Four small pins, 80 a year in all, locate a disposable plastic chip and also give the magnets of its clamp frame something to pull on. Each stands on a metal plate, taken as height 0, and is held in a 2.5 mm bore of an insulating block from there up to 8 mm. The chip lies between 8 and 10.2 mm. Two of the pins locate it, one in a round hole of 2.7 mm and one in a slot 2.7 mm wide and 3.3 mm long; the other two stand free in holes of 3.1 mm. Above the chip the frame has a 2.7 mm hole for each pin, and a 6 mm magnet's face looks down into that hole at 12 mm. The magnet should pull with about 2 N but must never touch, or the chip would not be clamped. Chips are changed some 200 times a year by gloved hands, and the area is wiped with damp cloths.

The pin must be magnetic, which rules out brass and the common stainless grades. Free-cutting steel is soft magnetically and turns cleanly from bar; nickel plating protects it from damp cloths.

Its length follows from the magnet. At 11.8 mm the pin ends 0.2 mm below the magnet's face, close enough for a useful pull and still clear of it. The length is therefore faced after parting off. Because the pin is pressed down until it stands on the plate, its top needs no setting.

A diameter of 2.53 mm grips in the 2.5 mm bore and leaves 0.17 mm of play in the chip's round locating hole and across its slot. Both ends have a 0.4 mm chamfer: one starts the press fit, the other finds the chip. With both ends alike, the pin can't be fitted upside down.

The model, in FreeCAD:

```python
"""Chip pin. Soft steel for the magnets; it is pressed down until it stands on the stage plate."""

import FreeCAD as App
import Part
from FreeCAD import Vector

STAGE_Z = 73
CHIP_Z = 81
CHIP_T = 2
FILM_T = 0.2
CHIP_PIN_D = 2.5
CHIP_PIN_NOSE = 0.4
FRAME_T = 4.8
FRAME_Z = CHIP_Z + FILM_T + CHIP_T
MAGNET_H = 3
MAGNET_GAP = 0.2  # the magnets stop short of the pins, so that all their pull, about 9 N, goes through the chip
CHIP_PIN_LEN = FRAME_Z + FRAME_T - MAGNET_H - MAGNET_GAP - STAGE_Z
CHIP_PIN_FIT = CHIP_PIN_D + 0.03

pin = Part.makeCylinder(CHIP_PIN_FIT / 2, CHIP_PIN_LEN)
pin = pin.makeChamfer(CHIP_PIN_NOSE, [e for e in pin.Edges if isinstance(e.Curve, Part.Circle)])

result = pin
Part.show(result)
```
